- Sets the air gaps in a projection objective; one goes on each side of the middle lens.
- All lenses are 42 mm across, in a tube with a 42.2 mm bore.
- Datum for each gap: the flat rim of the middle lens, which is flat from 26 mm outward.
- Front gap: the flat face of the front lens must lie 6.5 mm from that rim.
- Rear gap: the rear lens has a convex face of 78 mm radius, and its vertex must lie 4.56 mm from the rim.
- Light leaves the middle lens's 26 mm opening at up to 15° and must not be clipped or reflected.
- Load: light clamping by a rubber cushion. Warm and dry.
- Two per objective, 6,000 a year.

Both gaps can be met by one ring. The front gap fixes its length at 6.5 mm. At the rear, the convex face rests on the inner edge of the ring and bulges into it. The bulge must be 6.5 − 4.56 = 1.94 mm, which a 78 mm radius reaches at 34.6 mm across. So the bore is 34 mm with 0.3 mm chamfers, and the chamfer's edge is the seat.

The beam is about 30 mm wide where it reaches the next glass, so a 34 mm bore doesn't clip it. The outside is 42 mm, 0.2 mm under the tube's bore, and the 4 mm wall stays square while it is faced.

The ring is turned from 6061 tube, parted off, then faced to length in a collet, since length and squareness set the optics. Black anodising keeps the bore from reflecting. All four edges are chamfered alike, so it can't be fitted the wrong way round.

The part in CadQuery (millimetres):

```python
"""Lens spacer."""

import cadquery as cq

EDGE = 0.3
LENS_D = 42
SPACER_L = 6.5
SPACER_BORE = 34

result = (
    cq.Workplane("XY")
    .circle(LENS_D / 2)
    .circle(SPACER_BORE / 2)
    .extrude(SPACER_L)
    .edges("%CIRCLE")
    .chamfer(EDGE)
)
```
